In a welding robot, twelve screws clamp the cast aluminium lower arm to the shoulder reducer. This part goes between their heads and the casting. 400 are needed a year.

Datum: the hub's axis and the flat floor of its bore.
- The bore is 130 mm across. Its floor is 14 mm thick, with twelve 11 mm holes evenly spaced on a 104 mm circle.
- The screws are M10 x 35 with 16 mm heads, tightened to 38 kN each. The reducer's threads start under the floor and are 20 mm deep; at least 15 mm must be engaged.
- The casting yields at 165 MPa and must keep the preload for years.
- A grease plug with a 13 mm head stands at the centre.
- A dust cap's rim, 121 to 130 mm across, stands on this part.

A bare M10 head bears on π/4 x (16² - 11²) = 106 mm², so 38 kN presses with 358 MPa. The aluminium would yield and the preload would fade.

A 3 mm steel layer spreads each head's load at about 45° to a 22 mm circle: 285 mm² and 133 MPa, below the 165 MPa limit. C45 bears the pressure under the head itself. The screw still engages 35 - 3 - 14 = 18 mm and doesn't reach the bottom of its thread.

I make it one ring, not twelve washers: none can be left out, and the dust cap gets a flat seat. The outside is 129.4 mm, 0.3 mm clear of the bore all round. The inside is 78.6 mm, which centres the band on the screw circle and leaves the grease plug free. The ring is flat with plain 11 mm holes, so laser cutting makes it without a tool.

The model, in CadQuery:

```python
"""Shoulder screw ring."""

import cadquery as cq

CLEAR = {2.5: 2.9, 3: 3.4, 4: 4.5, 5: 5.5, 6: 6.6, 8: 9, 10: 11, 12: 13.5, 16: 18}
out_circle, out_screws, out_screw = 104, 12, 10
SCREW_RING = 3
SHOULDER_HUB = (112, 83, 65, 88)

radius = SHOULDER_HUB[2]

outside = 2 * radius - 0.6

result = (
    cq.Workplane("XY")
    .circle(outside / 2)
    .circle((2 * out_circle - outside) / 2)
    .polarArray(out_circle / 2, 0, 360, out_screws)
    .circle(CLEAR[out_screw] / 2)
    .extrude(SCREW_RING)
)
```
